Each of the three linear actuators that lift a robot's load deck needs a hinged mount at both ends, one on a 4 mm steel floor and one under a 4 mm aluminium deck, so 1,200 mounts are needed a year. With the lift closed, the two flat seats are 251 mm apart and the actuator measures 207 mm between its pin holes; each end of it is an eye 20 mm wide with a 6.2 mm hole, its end face, chamfered 1 mm round the edge, lies 13.8 mm beyond the hole's centre, and on the other side the actuator's body, up to 44 mm wide, begins at least 14 mm from that centre. The actuator can push with 1,500 N, and must be free to tilt slightly about its pin.

The closed lift leaves 251 − 207 = 44 mm for two mounts, so each pin sits 22 mm from its seat. That limits the base: 8 mm thick leaves only 0.2 mm under the eye, which is too little. Under load the play at the pin takes up to 0.1 + 0.05 = 0.15 mm of it, and an extrusion's thickness varies by more than the rest, so the eye can land on such a base and no longer tilt freely. I therefore make the base 7 mm thick; that leaves 22 − 7 − 13.8 = 1.2 mm, and enough depth for the M5 threads.

The shape is the same all along its length, so I have it extruded in 6063 and saw off 34 mm slices. At 1,200 a year a simple die costs less than milling each fork from solid.

The gap is 21 mm, half a millimetre a side round the eye. The legs are 9 mm thick and end 10 mm beyond the pin, 4 mm short of the actuator's body. A 6 mm shoulder screw is the pin: one leg is bored 6.1 and the other tapped M5, so no nut is needed. At 750 N a leg, the bearing pressure is 750 / (9 × 5) = 17 MPa in the tapped one. The base spreads to 66 mm for two M5 threads 53 mm apart, outside the legs.

CAD program (CadQuery, mm):

```python
"""Actuator fork."""

import cadquery as cq

FORK_W, FORK_L, FORK_BASE, FORK_GAP, FORK_LEG, FORK_H, FORK_PIN, FORK_SCREWS = 66, 34, 7, 21, 9, 32, 22, 53  # the base leaves 1.2 under the actuator's eye
UP = (True, True, False)

FORK_BORE = 6.1

fork = (
    cq.Workplane("XY")
    .box(FORK_W, FORK_L, FORK_BASE, centered=UP)
    .union(cq.Workplane("XY").box(FORK_GAP + 2 * FORK_LEG, FORK_L, FORK_H, centered=UP))
    .cut(cq.Workplane("XY", origin=(0, 0, FORK_BASE)).box(FORK_GAP, FORK_L, FORK_H, centered=UP))
)

# the roots of the legs
fork = (
    fork.edges("|Y")
    .edges(
        cq.selectors.BoxSelector(
            (-FORK_GAP / 2 - FORK_LEG - 0.5, -1, FORK_BASE - 0.5),
            (FORK_GAP / 2 + FORK_LEG + 0.5, 1, FORK_BASE + 0.5),
        )
    )
    .fillet(1.5)
)

# the ends of the base, then the inner and outer tops of the legs
fork = fork.edges("|Y and (<X or >X)").fillet(1)
fork = (
    fork.edges("|Y")
    .edges(
        cq.selectors.BoxSelector(
            (-FORK_GAP / 2 - 0.5, -1, FORK_H - 0.5),
            (FORK_GAP / 2 + 0.5, 1, FORK_H + 0.5),
        )
    )
    .fillet(1)
)
fork = fork.edges("|Y and >Z").edges("<X or >X").fillet(2)

# the pin's bore is wider in one leg than in the other
pin = cq.Workplane("YZ", origin=(0, 0, FORK_PIN))
fork = fork.cut(pin.circle(FORK_BORE / 2).extrude(FORK_W))
fork = fork.cut(pin.circle(5 / 2).extrude(-FORK_W))

fork = fork.cut(
    cq.Workplane("XY")
    .pushPoints([(-FORK_SCREWS / 2, 0), (FORK_SCREWS / 2, 0)])
    .circle(5 / 2)
    .extrude(FORK_BASE)
)

result = fork
```
